A connector box on a moving camera arm, 76 × 92 mm outside, needs a closure that comes off for service. Its rim has a recess 1.8 mm inside the outline and 3.4 mm deep, with M3 threads in the corners at 64.8 × 79 mm spacing. Along 53 mm of one 76 mm side, where the board reaches the wall, the recess is only 1.3 mm inside the outline. Plugs and leads on the board below stand up to 2.1 mm above the recess's floor. A hand-set carriage passes close by and stops against the lower edge, so the outside may stand at most 3 mm above the rim and nothing may project from it. Use is indoors, and the yearly need is 150.

The lid has to clear the leads, stay low and take a knock from the carriage. I mill it from aluminium 6061-T6, 5 mm thick overall, and anodise it black.

A spigot 3.4 mm deep drops into the recess with 0.1 mm of room, or 0.6 mm along the 53 mm where the recess is wider, so the lid locates itself and the screws carry no side load when the carriage meets the edge. Only a 1.6 mm lip stands above the rim.

The inside is hollowed by 2.5 mm, which leaves 0.4 mm over the tallest lead. Full-height pads remain round the four screws. Their heads sit in counterbores 3.2 mm deep, just below the surface. The outside has seven shallow grooves, 0.6 mm deep, which leave 1.9 mm of skin over the hollow. The outer edge has a 0.8 mm chamfer.

The part in CadQuery (millimetres):

```python
"""Box lid. z = 0 lies on the floor of the box's recess and z points out of the box, so the rim is at z = 3.4; the lower edge is at x = -24 and the lid's middle at x = 14."""

import cadquery as cq

NOSE = 52  # upper edge of the box
GROOVE_DEPTH = 0.6
TILT_HALF = 46
BOX_FROM = -24
BOX_R = 2
BOX_LIP = 1.8
LID_LIP, LID_T, LID_SKIN = 1.6, 5, 2.5
LID_GROOVES, LID_GROOVE_PITCH, LID_GROOVE_W, LID_GROOVE_L = 7, 10.2, 5.2, 57
BOX_MID = (BOX_FROM + NOSE) / 2
LID_SCREWS = [(BOX_MID + a * 32.4, b * 39.5) for a in (-1, 1) for b in (-1, 1)]
CLEARANCE = {3: 3.4, 4: 4.5, 5: 5.5, 6: 6.6}
COUNTERBORE = {3: 6, 4: 8, 5: 9.5}


def slab(z0, z1, inset=0):
    """Extrudes the plan of the box, less an inset, between two heights."""
    return (
        cq.Workplane("XY", origin=(BOX_MID, 0, z0))
        .rect(NOSE - BOX_FROM - 2 * inset, 2 * (TILT_HALF - inset))
        .extrude(z1 - z0)
    )


cover = slab(LID_T - LID_LIP, LID_T).edges("|Z").fillet(BOX_R).faces(">Z").edges().chamfer(0.8)
plug = slab(0, LID_T - LID_LIP, BOX_LIP + 0.1).edges("|Z").fillet(2.2).faces("<Z").edges().chamfer(0.3)

# What a cutter clears when it leaves round pads at the screws
pads = cq.Workplane("XY").pushPoints(LID_SCREWS).circle(4.6).extrude(LID_T - LID_SKIN)
pocket = (
    slab(0, LID_T - LID_SKIN, BOX_LIP + 1.6)
    .cut(pads)
    .edges("|Z and (<X or >X or <Y or >Y)")
    .fillet(3.2)
)

grooves = (
    cq.Workplane("XY", origin=(BOX_MID, 0, LID_T - GROOVE_DEPTH))
    .rarray(1, LID_GROOVE_PITCH, 1, LID_GROOVES)
    .rect(LID_GROOVE_L, LID_GROOVE_W)
    .extrude(GROOVE_DEPTH)
    .edges("|Z")
    .fillet(1.6)
)

lid = (
    cover.union(plug)
    .cut(pocket)
    .cut(grooves)
    .faces(">Z")
    .workplane(origin=(0, 0, LID_T))
    .pushPoints(LID_SCREWS)
    .cboreHole(CLEARANCE[3], COUNTERBORE[3], 3.2)
)

result = lid
```
